A small motor in a toy quadcopter drives its rotor through one pair of spur gears. I need the motor's gear.

The wheel is nylon: 30 teeth, module 0.4, 20 degrees, 12.32 mm over the tips, with teeth 0.30 mm thick on the pitch circle. The axes are 7.4 mm apart, and may come out 0.1 mm wider. Allow 0.06 mm of backlash.

Measured from the craft's floor, the wheel's teeth run from z = 37.5 to 39.5 and can float up or down by 0.2 mm. The motor's collar ends at 35.9. Its knurled 1.0 mm shaft ends at 41.8. With the gear fitted, the motor's shaft is passed through a 4.86 mm hole.

Torque is 0.64 mN m at up to 37,000 rpm, greased, with some dust. We use 400,000 a year.

The centres fix the tooth count: 2 x 7.4 / 0.4 - 30 = 7. So few teeth of standard shape would be undercut and thin. These are 0.9 mm thick on the pitch circle, which fills the room left by the wheel's thin teeth and the backlash, and can carry long tips, 4.06 mm across. The contact ratio is 1.27, and still 1.03 with the axes 0.1 mm too wide. The tips also pass the 4.86 mm hole.

Acetal slides well on nylon and moulds to close sizes. At this quantity the teeth and bore are moulded together in one mould half, so they run true.

The bore is 0.985 mm for a press on the knurled shaft, with a small lead-in. The wheel needs only 2 mm of face, but the pinion is 5.2 mm long to grip about 4.6 mm of shaft. Between bore and tooth roots 0.65 mm of plastic remains to hold that grip.

CAD program (CadQuery, mm):

```python
"""Pinion."""

import math
import cadquery as cq

MODULE, GEAR_TEETH, PINION_TEETH = 0.4, 30, 7
PINION_TOOTH = 0.9
TIP_CLEARANCE = 0.1
CENTRES = MODULE * (GEAR_TEETH + PINION_TEETH) / 2
GEAR_D = 12.32
PINION_Z, PINION_W, PINION_D = 36.8, 5.2, 4.06
PINION_BORE = 0.985


def polar(r, angle):
    return r * math.cos(math.radians(angle)), r * math.sin(math.radians(angle))


def toothed(teeth, thickness, tip_d, mate_tip_d, z):
    """A spur gear's outline, 20 degree involute, with a tooth on +x that is so thick on the pitch circle."""
    pressure = math.radians(20)
    pitch_r = MODULE * teeth / 2
    base_r, root_r = pitch_r * math.cos(pressure), CENTRES - mate_tip_d / 2 - TIP_CLEARANCE
    at_base = thickness / (2 * pitch_r) + math.tan(pressure) - pressure
    rolls = [math.sqrt((tip_d / 2 / base_r) ** 2 - 1) * k / 3 for k in range(4)]
    flank = [(base_r * math.hypot(1, t), math.degrees(at_base - t + math.atan(t))) for t in rolls]
    step, foot = 360 / teeth, flank[0][1]
    outline = cq.Workplane("XY", origin=(0, 0, z)).moveTo(*polar(root_r, -foot))
    for a in (step * k for k in range(teeth)):
        rising = [polar(r, a - half) for r, half in flank]
        falling = [polar(r, a + half) for r, half in reversed(flank)]
        outline = (
            outline.lineTo(*rising[0])
            .spline(rising[1:], includeCurrent=True)
            .threePointArc(polar(tip_d / 2, a), falling[0])
            .spline(falling[1:], includeCurrent=True)
            .lineTo(*polar(root_r, a + foot))
            .threePointArc(polar(root_r, a + step / 2), polar(root_r, a + step - foot))
        )
    return outline.close()


result = (
    toothed(PINION_TEETH, PINION_TOOTH, PINION_D, GEAR_D, PINION_Z)
    .extrude(PINION_W)
    .faces("<Z")
    .workplane(origin=(0, 0, PINION_Z))
    .cskHole(PINION_BORE, PINION_BORE + 0.3, 60)
)
```
